- Crosses the food bay of a rice machine. It carries the front of a lift-out rice container and ties the two side walls together at mid-height.
- Walls: inner faces 280 mm apart, each 1.9 mm thick with a 4.5 mm hole on the common axis, which is the datum.
- Container: four ribs, 20 and 60 mm either side of the middle, rest on top of the part 4.76 mm above the axis. Their notches are 9.9 mm wide at that height.
- Load: at most 80 N downward, from a full charge of rice, the container and its stirrers.
- Rice, starch and daily wiping; staff lift the container off every evening.
- 1,000 a year.

The ribs sit 4.76 mm above the axis, which is the radius of 3/8 inch (9.525 mm) bright bar. That stock can be used at its drawn diameter, and it enters the 9.9 mm notches freely. The part is sawn from 303 stainless, which resists starch and taps cleanly.

- **Length:** 280 mm, faced at both ends, because the ends set the distance between the walls.
- **Ends:** an M4 thread 10 mm deep in each. An M4 × 10 screw through the 1.9 mm wall still engages about 8 mm.
- **Stiffness:** with all 80 N taken at the middle, the sag is 80 × 280³ / (48 × 193,000 × 404) = 0.47 mm.
- **Stress:** 80 × 280 / 4 / 84.8 = 66 MPa, far below yield.
- **Edges:** 0.4 mm chamfers.

The surface between the ends is plain, with nowhere for rice to lodge.

The model, in CadQuery:

```python
"""Middle rod. The common axis of the wall holes is z here; z = 0 is one end, and the middle of the bay is z = 140."""

import cadquery as cq

PITCH = {2: 0.4, 3: 0.5, 4: 0.7, 5: 0.8, 6: 1, 16: 1.5}
BAY = 140
THICK_ROD_D = 9.525
ROD_THREAD = 10

diameter, length, thread = THICK_ROD_D, 2 * BAY, 4

bar = cq.Workplane("XY").circle(diameter / 2).extrude(length).faces("<Z or >Z").edges().chamfer(0.4)

# A blind thread in the end of a turned piece, with its tap drill three pitches deeper.
core, drilled = (thread - PITCH[thread]) / 2, ROD_THREAD + 3 * PITCH[thread]
tapped_end = (
    cq.Workplane("XZ")
    .polyline([
        (0, -1),
        (thread / 2, -1),
        (thread / 2, ROD_THREAD),
        (core, ROD_THREAD),
        (core, drilled),
        (0, drilled + 0.6 * core),
    ])
    .close()
    .revolve(360, (0, 0), (0, 1))
)

result = bar.cut(tapped_end).cut(tapped_end.mirror("XY", (0, 0, length / 2)))
```
